- Holds two 2.5 mm deck plates of a small quadcopter 24 mm apart, face to face.
- Below, an M3 screw reaches 5.5 or 6 mm into it, depending on its place; above, a countersunk M3 screw reaches 5.5 mm. Both lie on its axis.
- Soft mouldings slip over it. Their bores are made to suit it, and they are at most 8 mm outside.
- It carries up to 12 N of battery load in flight, and knocks in a crash. The screws are undone often.
- Four to a craft, 20,000 a year; every gram counts.

Flight load hardly matters here: 12 N on the 12.6 mm² left around an M3 thread is 1 MPa. What counts is a thread that survives repeated screwing, at little mass. I turn the post from 5 mm drawn 6061 bar, so the outside needs no cutting. This leaves 1 mm of wall around the thread and 1.5 mm for the soft sleeves.

The 2.5 mm tapping hole runs right through, which saves mass and lets chips out. Each end is threaded 8 mm deep, 2 mm more than the longest screw reaches, so a screw clamps before it runs out of thread. The 8 mm between stays at core size.

Small 0.3 mm chamfers help the sleeves on and keep burrs off the plates. The length of 24 mm sets the decks' spacing, so both ends are faced. Black anodising protects the metal outdoors.

The part in FreeCAD (millimetres):

```python
"""Standoff."""

import FreeCAD as App
import Part
from FreeCAD import Vector

BAY = 24  # between the two deck plates
M3 = 3
M3_CORE = 2.5
TAP_DEPTH = 7
LEAD_IN = 0.3
POST_D = 5

post = Part.makeCylinder(POST_D / 2, BAY)
post = post.makeChamfer(LEAD_IN, [e for e in post.Edges if isinstance(e.Curve, Part.Circle)])
post = post.cut(Part.makeCylinder(M3_CORE / 2, BAY))
for end in (BAY - (TAP_DEPTH + 1), 0):
    post = post.cut(Part.makeCylinder(M3 / 2, TAP_DEPTH + 1, Vector(0, 0, end)))

result = post
Part.show(result)
```
